One person steers a loaded roll cage, 360 kg in all, by a horizontal handle across one end.

What it meets, measured from the plane through the axes of the two end legs:
- Legs: upright round tubes of 25 mm, 560 mm apart between axes. The handle joins their outer sides, about 950 mm above the floor.
- Wire mesh covers the end and reaches 15.5 mm out from the plane.
- A gloved hand needs 75 mm between mesh and grip.
- The cage must fit a lift, so the handle may stand out 200 mm at most.

It takes a push or pull of 400 N at the middle with the wheels blocked. It is washed with hot alkaline detergent and must not hold water. 600 a year, which does not pay for special tooling.

A single bent tube gives a grip without joints or end caps. I choose 304 tube, 25 × 2 mm, which fills the hand and matches the legs in diameter.

The bar's axis stands 115 mm out from the legs' plane. Taking off half the tube and the mesh leaves 87 mm for the hand, and the whole handle stands out 127.5 mm.

For strength I treat the bar as simply supported: 400 N × 560 mm / 4 / 770 mm³ = 73 MPa, about a third of yield.

Both bends have a 65 mm radius, 2.6 times the diameter, which a mandrel bender draws cleanly. A straight length remains at each end for the clamp.

The ends are coped with a 26 mm cutter, set so that the cope touches the leg at its crown and the sides wrap round with a small weld gap. Two 6 mm holes underneath, near the ends, drain the tube.

The part in CadQuery (millimetres):

```python
"""Handle, z up as fitted. The plane through the legs' axes is at y = -7; the bar stands out toward +y."""

import cadquery as cq

BASE_W = 600
RAIL_W = 40
LEG_X = (BASE_W - RAIL_W) / 2
DRAIN_D, DRAIN_IN = 6, 25  # two under each hollow, near its ends, to vent, rinse and drain it
TUBE_D = 25
BEND_R = 65
TUBE_WALL = 2
SOCKET_PLAY = 0.5  # the cope's radius is this much larger than the leg's
SOCKET_D = TUBE_D + 2 * SOCKET_PLAY  # the cutter that copes the ends
HANDLE_REACH = 115
HANDLE_EAR = 7
SIDES = (-1, 1)  # the two legs, at -x and +x


def u_tube(depth):
    """Round tube bent to a U that spans the legs; its ends are at y = 0 and its bar at y = depth."""
    path = (
        cq.Workplane("XY")
        .moveTo(-LEG_X, 0)
        .lineTo(-LEG_X, depth - BEND_R)
        .tangentArcPoint((BEND_R, BEND_R))
        .lineTo(LEG_X - BEND_R, depth)
        .tangentArcPoint((BEND_R, -BEND_R))
        .lineTo(LEG_X, 0)
    )
    return (
        cq.Workplane("XZ", origin=(-LEG_X, 0, 0))
        .circle(TUBE_D / 2)
        .circle(TUBE_D / 2 - TUBE_WALL)
        .sweep(path)
    )


# coped to the legs
cope = (
    cq.Workplane("XY")
    .pushPoints([(s * LEG_X, -HANDLE_EAR - SOCKET_PLAY) for s in SIDES])
    .circle(SOCKET_D / 2)
    .extrude(TUBE_D, both=True)
)
drains = (
    cq.Workplane("XY")
    .workplane(offset=-TUBE_D / 2)
    .pushPoints([(s * LEG_X, DRAIN_IN - HANDLE_EAR) for s in SIDES])
    .circle(DRAIN_D / 2)
    .extrude(TUBE_D / 2)
)

handle = u_tube(HANDLE_REACH - HANDLE_EAR).cut(cope).cut(drains)

result = handle
```
